- Lower part of the motor mount at the end of a drone's arm. It also houses the speed controller.
- Datum: the motor's axis, at the height of the arm tube's axis; x outward, z up.
- Tube: 25 mm, coming from the hinge and ending at x = -36.5. It has a 4.2 mm hole underneath at x = -56, to keep it from turning. The speed controller's supply and throttle leads come out of its end.
- A cap closes over the tube from above. It ends at x = -31, and its lugs at (-36, ±19) reach up to the motor plate.
- Six M3 screws come down at (-72.5, ±19), (-36, ±19) and (24, ±18), and end at z = -6.4. The four nearest the motor also hold its plate.
- Motor plate: underside at z = 3.6. Under it are four screw heads, 5.7 mm across and 1.7 high, at (±12.5, 0) and (0, ±9.5).
- Three phase leads come down at x = -23, y = ±9.
- Speed controller: 50 x 25 x 9 mm, glued in by its top; it needs air.
- The mount must bear 50 N of lift, twice the motor's full thrust. 8,000 a year, in two colours.

Clamp, deck and housing in one piece, 8,000 times a year and in two colours, call for a mould. Glass-filled nylon has the stiffness for a clamp. The mould parts 0.3 mm below the tube's axis, which also leaves the clamp a gap to close.

Behind is the half-round seat, with a 1.5 mm ledge that stops the tube and a 4 mm peg that enters its hole.

In front, a 2 mm deck tops out at z = 3. The speed controller lies beneath it in a hollow that is open below, for air and access. The side walls thin from about 3.3 mm at the joint to 2.1 at the lower edge, with draft.

Two pads raise the motor plate 0.6 mm off the deck. The plate therefore presses on the cap behind, and its screws help the clamp. Holes of 7 mm clear the motor's screw heads, and slots pass the phase leads. The six screws end in brass inserts, set from below, so that they pull against the bosses.

The part in CadQuery (millimetres):

```python
"""Mount body."""

import math

import cadquery as cq

CLEAR_M3 = 3.4
TUBE_D = 25
CLAMP_GAP = 0.3  # each half of a split clamp stops short of the tube's axis
DIAGONAL = 1125
PLATE_D = 335
FACE = 3.5
HINGE_R = PLATE_D / 2 - FACE
ARM_TUBE_X = 7
ARM_TUBE_L = 355
MOTOR_X = DIAGONAL / 2 - HINGE_R
TUBE_END = ARM_TUBE_X + ARM_TUBE_L - MOTOR_X
CLAMP_X, CLAMP_R, CLAMP_FLAT, CLAMP_COLLAR, CLAMP_COLLAR_L = -77.5, 15, 6.5, 1, 4
REAR_EAR, MID_EAR, FRONT_EAR = (-72.5, 19), (-36, 19), (24, 18)
EAR_D = 8
BOSS_DOWN = 7
INSERT_D, INSERT_L = 4, 4
DECK_TOP, DECK_T, DECK_X = 3, 2, -30.6
PLATE_Z, PLATE_PAD_D = DECK_TOP + 0.6, 7  # the motor plate lies on two pads and on the cap's lugs, clear of the deck: its rear screws draw the clamp shut
FRAME = [(-38, 14), (-36, 22), (-20, 25), (12, 25), (30, 23), (44, 13)]
FRAME_ROOM = [(-34, 15.2), (-30, 19.7), (-20, 21.7), (12, 21.7), (28.7, 19.8), (40.7, 11.5)]
FRAME_SIDE = [(-45, 10), (-45, -6), (-31.5, -6), (-20, -17), (29, -17), (48, -3), (48, 10)]
NOSE = [(DECK_TOP, [(30, 22.6), (43.7, 12.8)]), (9, [(30.4, 18), (39, 11)])]
NOSE_ROOM = [(DECK_TOP - DECK_T, [(32.2, 16.2), (40.2, 11.2)]), (6.8, [(32.6, 14), (37.4, 10)])]
KEY_X = -56
KEY_D = 4
KEY_H = 1.5
TUBE_LIP = 1.5  # the ledge that a tube stops on
MOTOR_SCREWS = [(-12.5, 0), (12.5, 0), (0, -9.5), (0, 9.5)]  # the 19 x 25 pattern of 41 mm motors
SHAFT_RELIEF, HEAD_RELIEF = 9, 7
LEAD_SLOT_X, LEAD_SLOT_Y, LEAD_SLOT_L, LEAD_SLOT_W = -23, 9, 11, 5.4


def both(half):
    """Half an outline, closed by its mirror image in the u axis."""
    return [(u, -v) for u, v in half] + half[::-1]


def pair(place):
    return [(place[0], -place[1]), place]


PLATE_SCREWS = pair(MID_EAR) + pair(FRONT_EAR)
MOUNT_SCREWS = pair(REAR_EAR) + PLATE_SCREWS


def level(z):
    return cq.Workplane("XY", origin=(0, 0, z))


def nose(levels):
    """A solid through (height, half outline) levels."""
    sections = [
        cq.Wire.makePolygon([(x, y, z) for x, y in both(half)], close=True)
        for z, half in levels
    ]
    return cq.Workplane(obj=cq.Solid.makeLoft(sections))


def clamp_half(stations):
    """The faceted outside of the tube clamp, below the tube, through (x, half width, lean) stations."""
    sections = []
    for x, r, lean in stations:
        flat = r * CLAMP_FLAT / CLAMP_R
        half = [(r, CLAMP_GAP), (r - 0.3, flat), (flat, r)]
        points = [(x + lean * (z - CLAMP_GAP), y, -z) for y, z in half + [(-y, z) for y, z in reversed(half)]]
        sections.append(cq.Wire.makePolygon(points, close=True))
    return cq.Workplane(obj=cq.Solid.makeLoft(sections, True))


CLAMP_BACK = [(CLAMP_X, CLAMP_R + CLAMP_COLLAR, 0.03), (CLAMP_X + CLAMP_COLLAR_L, CLAMP_R + CLAMP_COLLAR, 0), (CLAMP_X + CLAMP_COLLAR_L + 2, CLAMP_R, 0)]


def ears(places, z):
    """Round ears that run into the clamp's flank."""
    sketch = level(z)
    for x, y in places:
        sketch = sketch.pushPoints([(x, 0)]).slot2D(2 * y + EAR_D, EAR_D, 90)
    return sketch


def frame_room():
    """The hollow under the mount's deck and nose, where the speed controller lies."""
    under = DECK_TOP - DECK_T
    depth = 25
    boss = cq.Solid.makeCone(EAR_D / 2 - 0.2, EAR_D / 2, BOSS_DOWN + under)
    return (
        level(under - depth)
        .polyline(both(FRAME_ROOM))
        .close()
        .offset2D(depth * math.tan(math.radians(1)), "intersection")
        .extrude(depth, taper=1)
        .union(nose(NOSE_ROOM))
        .cut(level(-BOSS_DOWN).pushPoints(PLATE_SCREWS).eachpoint(lambda loc: boss.moved(loc)))
    )


# the deck starts at DECK_X, on the frame's second side
(x0, y0), (x1, y1) = FRAME[1:3]
DECK = [(DECK_X, y0 + (y1 - y0) * (DECK_X - x0) / (x1 - x0))] + FRAME[2:]

body = level(-CLAMP_GAP).polyline(both(FRAME)).close().extrude(-20, taper=3)
body = body.union(level(-CLAMP_GAP).polyline(both(DECK)).close().extrude(DECK_TOP + CLAMP_GAP, taper=2))
body = body.intersect(cq.Workplane("XZ").polyline(FRAME_SIDE).close().extrude(30, both=True))
body = body.union(nose(NOSE))
body = body.union(clamp_half(CLAMP_BACK + [(TUBE_END + 3, CLAMP_R, 0)]))
body = body.union(ears([REAR_EAR, MID_EAR], -CLAMP_GAP).extrude(CLAMP_GAP - BOSS_DOWN, taper=2))

pad = cq.Solid.makeCone(PLATE_PAD_D / 2, PLATE_PAD_D / 2 - 0.1, PLATE_Z - DECK_TOP)
body = body.union(level(DECK_TOP).pushPoints(pair(FRONT_EAR)).eachpoint(lambda loc: pad.moved(loc)))
body = body.cut(frame_room())

tube_end = cq.Workplane("YZ", origin=(TUBE_END, 0, 0))
body = body.cut(tube_end.circle(TUBE_D / 2).extrude(-50))  # for 25 tube
tube_end = cq.Workplane("YZ", origin=(TUBE_END, 0, 0))
body = body.cut(tube_end.circle(TUBE_D / 2 - TUBE_LIP).extrude(5))

body = body.union(
    cq.Workplane("XY", origin=(KEY_X, 0, KEY_H - TUBE_D / 2)).circle(KEY_D / 2).extrude(-(KEY_H + 1))
)

body = body.cut(
    level(DECK_TOP)
    .circle(SHAFT_RELIEF / 2)
    .pushPoints(MOTOR_SCREWS)
    .circle(HEAD_RELIEF / 2)
    .pushPoints(pair((LEAD_SLOT_X, LEAD_SLOT_Y)))
    .slot2D(LEAD_SLOT_L, LEAD_SLOT_W)
    .extrude(-DECK_T)
)

body = body.cut(level(-BOSS_DOWN).pushPoints(MOUNT_SCREWS).circle(CLEAR_M3 / 2).extrude(BOSS_DOWN + PLATE_Z))
body = body.cut(level(-BOSS_DOWN).pushPoints(MOUNT_SCREWS).circle(INSERT_D / 2).extrude(INSERT_L + 1))  # heat-set inserts, from below

result = body
```
